- A toy leopard's right hind paw. The toy rears up on its two hind feet 2.2 times a second and weighs about 4 N.
- Datum: mid-plane (out), front paw tips (back), floor (up), in mm.
- Thigh: two shells pressed together on an upright plane 46.5 out. Two 4 mm pegs cross that plane at 92 and 104 back, both 21 up, and there is room for 2.7 mm between the shells there, all on the outer side of the plane. The thigh's lower edge is 16 up at that plane and slopes down to 15.2 at its outer side. The paw must not turn or drop out.
- Grip pad: soft, oval, 54 × 38 mm and 2 mm thick, its underside on the floor. It is centred 50.6 out and 89.3 back, with the toes turned 27° outward. Two studs, 4.4 mm across and 5 mm long, stand on it, 15 mm ahead of and behind its centre. It must be held without glue.
- Only the pad may touch the floor.
- 100,000 a year, white, with claws.

The child closes the thigh round this foot, so it needs no fastener of its own. A flat tab, about 2.6 mm thick, stands up between the thigh's shells, and their two pegs pass through its 4.2 mm holes. Two pegs 12 mm apart stop it from turning.

The paw is a hollow ABS moulding, open underneath, with 1.5 mm walls. Its oval is 58 × 43 mm, so the pad fits inside the rim. The rim ends 0.8 mm above the floor, to leave the gripping to the pad. The top is 15 mm up, 1 mm below the thigh's edge at the joint plane and 0.2 mm below it at the outer side.

Two tubes inside take the pad's studs in 4 mm bores. The soft studs are 0.4 mm larger and hold by squeeze.

With the tubes alone to back the pad, the rim touches the floor at the toes, since the pad's toe end reaches 9 mm past the front one. Taken as a strip 20 mm wide and 2 mm thick, of about 5 N/mm² stiffness, it bends 0.8 mm under 3 × 5 × 13 × 0.8 / 9³ = 0.2 N, while each foot carries about 2 N, on its toes as the toy begins to rear. So two ribs cross the paw's inside, 24 mm ahead of and behind the pad's centre, and run from the roof down to the pad, 2 mm above the floor. The 2.6 mm of pad beyond each, 11 mm wide on average, takes 3 × 5 × 7 × 0.8 / 2.6³ = 4.8 N to bend as far, or about 3 N with the shear that counts in so short a piece. The ribs are 0.8 mm thick at the pad and 1 mm at the roof, two thirds of its wall, to leave little sink on top.

Four rounded claws stand 1.5 mm proud. They lean back with the wall, so the mould opens straight up and down; only the holes in the tab lie across that draw.

The part in CadQuery (millimetres):

```python
"""Foot right."""

import math
import cadquery as cq

WALL = 1.5
RIB_DRAFT = 0.6
SLIP = 0.15
PEG = 4
PEG_SOCKET = 6.2
CLAW_WIDE = 6.6
CLAW_HIGH = 10
THIGH_SEAM = 46.5
ANKLE_PEGS = [(92, 21), (104, 21)]
FOOT_TIP, FOOT_TOE, FOOT_LONG, FOOT_HALF = (63.8, 63.5), 27, 58, 21.5
FOOT_ROWS = [(0.8, 0, 0), (10, 1.6, 1.8), (12.8, 5.2, 4.5), (15, 10.5, 3)]  # height, how far in from the sole's outline, and how much further on the inner side
FOOT_CLAWS, FOOT_CLAW_PROUD = [(19, 8.4), (53, CLAW_WIDE)], 1.5  # degrees round the sole, and width
ANKLE_T = 2.6
SOLE_T = 2
SOLE_STUDS = (-15, 15)
SOLE_RIBS, SOLE_RIB = (-24, 24), 0.8  # ribs that back the sole's ends, and their thickness there


def lean(degrees):
    return math.tan(math.radians(degrees))


def upright(at, z0, z1, d, draft):
    """A post along z at (x, y), d across at z0; a positive draft widens it along its way."""
    long = z1 - z0
    return cq.Workplane(obj=cq.Solid.makeCone(d / 2, d / 2 + long * lean(draft), long, cq.Vector(*at, z0), cq.Vector(0, 0, 1)))


def prism(plane, oblong, start, end, draft):
    """The oblong drawn from start to end over the plane; a positive draft widens it on the way."""
    u0, u1, v0, v1 = oblong
    by = abs(end - start) * lean(draft)
    return (
        cq.Workplane(plane)
        .workplane(offset=start)
        .center((u0 + u1) / 2, (v0 + v1) / 2)
        .rect(u1 - u0, v1 - v0)
        .workplane(offset=end - start)
        .rect(u1 - u0 + 2 * by, v1 - v0 + 2 * by)
        .loft(ruled=True)
    )


FOOT_FRAME = cq.Location(cq.Vector(*FOOT_TIP, 0), cq.Vector(0, 0, 1), FOOT_TOE) * cq.Location(cq.Vector(0, FOOT_LONG / 2, 0))
ANKLE_TOP = FOOT_ROWS[-1][0]


def claw(at, out, slope, proud, low, wide=CLAW_WIDE):
    """A rounded rib that stands on the sole's edge at that point and leans back with the wall."""
    radius = (wide**2 / 4 + proud**2) / (2 * proud)
    shoulder = CLAW_HIGH - wide / 2
    rib = (
        cq.Workplane("XZ")
        .moveTo(0, -3)
        .lineTo(radius, -3)
        .lineTo(radius, shoulder)
        .tangentArcPoint((0, shoulder + radius), relative=False)
        .close()
        .revolve(360, (0, 0, 0), (0, 1, 0))
    )
    stand = (
        cq.Location(cq.Plane((*at, 0), (-out[0], -out[1], 0), (0, 0, 1)))
        * cq.Location(cq.Vector(0, 0, 0), cq.Vector(0, 1, 0), slope)
        * cq.Location(cq.Vector(radius - proud, 0, 0))
    )
    below = cq.Workplane("XY").box(200, 200, 20, centered=(True, True, False)).translate((0, 0, low - 20))
    return cq.Workplane(obj=rib.val().moved(stand)).cut(below)


def on_oval(half, long, degrees):
    """A point so far round an oval from its front, and the way out from it."""
    s, c = math.sin(math.radians(degrees)), math.cos(math.radians(degrees))
    size = math.hypot(long * s, half * c)
    return (half * s, -long * c), (long * s / size, -half * c / size)


def foot_skin(wall=0.0):
    ovals = []
    for k, (z, by, more) in enumerate(FOOT_ROWS):
        z -= wall * (k > 0) * (0.5 if k < 2 else 1) + (k == 0) * bool(wall)
        by += wall * (1 if k < 2 else 0.5)
        ovals.append(
            cq.Wire.makeEllipse(
                FOOT_LONG / 2 - by,
                FOOT_HALF - by - more / 2,
                cq.Vector(more / 2, 0, z),
                cq.Vector(0, 0, 1),
                cq.Vector(0, 1, 0),
            )
        )
    return cq.Workplane(obj=cq.Solid.makeLoft(ovals, True).moved(FOOT_FRAME))


def ankle_holes():
    return (
        cq.Workplane("YZ", origin=(THIGH_SEAM - 0.3, 0, 0))
        .pushPoints(ANKLE_PEGS)
        .circle((PEG + SLIP + 0.05) / 2)
        .extrude(ANKLE_T + 1)
    )


def sole_studs():
    return [(FOOT_FRAME * cq.Location(cq.Vector(0, y, 0))).toTuple()[0][:2] for y in SOLE_STUDS]


def foot_blank():
    sole, (front, z), (rear, _) = FOOT_ROWS[0][0], *ANKLE_PEGS
    foot = foot_skin()
    for degrees, wide in FOOT_CLAWS:
        for side in (1, -1):
            at, out = on_oval(FOOT_HALF + 0.15, FOOT_LONG / 2 + 0.15, side * degrees)
            rib = claw(at, out, 11 + (side < 0) * degrees / 8, FOOT_CLAW_PROUD, sole, wide)
            foot = foot.union(cq.Workplane(obj=rib.val().moved(FOOT_FRAME)))
    ankle = (THIGH_SEAM - 0.04, THIGH_SEAM + ANKLE_T + 0.14, front - 4.2, rear + 4.2)
    foot = foot.union(prism("XY", ankle, ANKLE_TOP - 1, z + 4, -RIB_DRAFT))  # the thigh's pegs pass through it
    foot = foot.faces(">Z").edges("|X").fillet(3.5)
    foot = foot.cut(foot_skin(WALL))
    for at in sole_studs():  # sockets for the sole
        foot = foot.union(upright(at, SOLE_T, 20, PEG_SOCKET, RIB_DRAFT).intersect(foot_skin(0.8)))
        foot = foot.cut(upright(at, SOLE_T, 20, PEG, -RIB_DRAFT).intersect(foot_skin(WALL + 0.1)))
    for y in SOLE_RIBS:  # they keep the sole from bending up until the rim touches the floor
        oblong = (-FOOT_HALF, FOOT_HALF, y - SOLE_RIB / 2, y + SOLE_RIB / 2)
        foot = foot.union(prism(cq.Plane(FOOT_FRAME), oblong, SOLE_T, 20, RIB_DRAFT).intersect(foot_skin(0.8)))
    return foot


def make_foot_left():
    return foot_blank().cut(ankle_holes())


part = make_foot_left()

result = part.mirror("YZ")
```
